Five wheel springs on each side of a tracked robot push up against this part. It runs along the outside of the chassis wall, which is 3 mm mild steel.

Taking the wall's outer face as datum, the spring axes stand 23 mm out, in a row at 127 mm pitch. The springs, up to 26 mm across, bear on our part's underside. Inside the top of each is a 16 mm turned guide, whose flat end bears there too and has an M6 thread up its middle. At the end of a wheel's travel, a rubber buffer on its arm meets this guide. Track rollers turn from 43 mm out.

The end springs push with up to 1,220 N when a wheel is driven to its stop, and the middle ones with much less. The area gets wet and gritty. Make 100 a year, with left and right the same if you can.

This is a short cantilever off the wall, five times over. One flat bar does it: S235, 36 × 8 mm and 536 mm long, welded along its edge, above and below, to the wall of like steel. Hot-rolled flats come 35 or 40 mm wide, so it is laser-cut from 8 mm plate, holes and all.

The bar's worst place is an end hole, where it stops 14 mm beyond. There 1,220 N at 23 mm makes 28 N m. If it spreads over 37 mm of the bar's root, 8 mm of thickness gives 71 MPa, about a third of yield.

The wall takes the same moment, half above the bar and half below. The bar is stiff in twist and spreads it over some 100 mm, so the 3 mm wall sees about 94 MPa. A weld on one side only would be bent open, hence the two beads.

A wheel that strikes its buffer adds to the spring's push. As much again, which is more than the 100 kg robot's weight, would bring the bar to 142 MPa and the wall to about 187 MPa, still under the steel's 235 MPa. How hard the blow really is hasn't been measured.

The five 6.6 mm holes pass the guides' screws. They lie 5 mm outside the bar's middle, which leaves 13 mm of steel beyond each axis and 7 mm to the rollers. The pattern is the same from either end, so the bar is simply turned round for the other side.

The model, in OpenSCAD:

```openscad
// Spring rail. The origin is the bar's middle: x points away from the wall, whose outer face is at x = -18, y runs along it and z points up.

$fn = 96;

CLEAR_M6 = 6.6;  // ISO 273 medium hole
WHEEL_PITCH = 127;
ARM_X = 135;
ARM_T = 26;
SPRING_X = ARM_X + ARM_T / 2;
SPRING_YS = [for (k = [-2:2]) k * WHEEL_PITCH];  // from the rail's middle
RAIL_W = 36;
RAIL_T = 8;
RAIL_END = 14;
TUB_X = 125;
RAIL_LONG = SPRING_YS[4] - SPRING_YS[0] + 2 * RAIL_END;
eps = 0.01;

module rail() {
    difference() {
        cube([RAIL_W, RAIL_LONG, RAIL_T], center = true);
        for (y = SPRING_YS)
            translate([SPRING_X - TUB_X - RAIL_W / 2, y, 0])
                cylinder(d = CLEAR_M6, h = RAIL_T + 2 * eps, center = true);
    }
}

rail();
```
